Catches solder wire below a feeder's rollers and passes it on to a tube. Heights are from the rollers' axes, up positive.

- Rollers: 18 mm and 16 mm in diameter, touching when empty. The wire runs 0.4 mm off the 18 mm roller's rim.
- Wire: 0.4 to 1.6 mm, soft, pushed at up to 50 mm/s. It may leave the rollers slightly bent, and must find its way in unaided.
- The box's bottom wall lies at -20 to -27. It has a 6.5 mm reamed hole on the wire's line, and an M3 set screw reaches that hole from behind at mid-height.
- The tube hangs on a steel nipple, whose knurled root is 2.96 mm across and 8 mm long.
- The guide must come out downward for cleaning.
- No moulding in the shop; 400 a year.

Pushed wire buckles where nothing holds it, so the guide reaches up between the rollers and ends 8 mm below their axes. Its nose is 5 mm across there and clears both rollers by about 1.5 mm. A funnel 4.2 mm wide and 1.9 mm deep catches a bent end and leads it into the 2 mm bore.

The body is 6.46 mm, a sliding fit in the 6.5 mm hole, and smooth for 21 mm, so the set screw can grip it anywhere. Loosening that one screw lets it drop out downward.

Below the box it thickens to 8.5 mm. The nipple's root is pressed into a 2.9 mm bore, 8 mm deep, and the 2.8 mm wall round it keeps the acetal from splitting. That bore is drilled from the lower end.

Acetal doesn't shave the wire. The guide is turned from rod, 38 mm long.

CAD program (OpenSCAD, mm):

```openscad
// Outlet guide. z = 0 is the underside of the box's bottom wall, 27 mm below the rollers' axes; z points up.

$fn = 96;

guide_d = 6.5;
guide_end = 19;
funnel_d = 4.2;  // the funnel under the nip takes wire of 0.4 to 1.6
funnel_l = 1.9;
stub_root = 8;

outlet_guide = [
    [1, guide_end - funnel_l],
    [funnel_d / 2, guide_end],
    [2.5, guide_end],
    [2.5, 12.4],
    [guide_d / 2 - 0.02, 11],
    [guide_d / 2 - 0.02, -10],
    [4.25, -10],
    [4.25, -guide_end],
    [1.45, -guide_end],
    [1.45, stub_root - guide_end],
    [1, stub_root - guide_end + 0.2]
];  // the tube's stub is pressed into its end

rotate_extrude()
    polygon(outlet_guide);
```
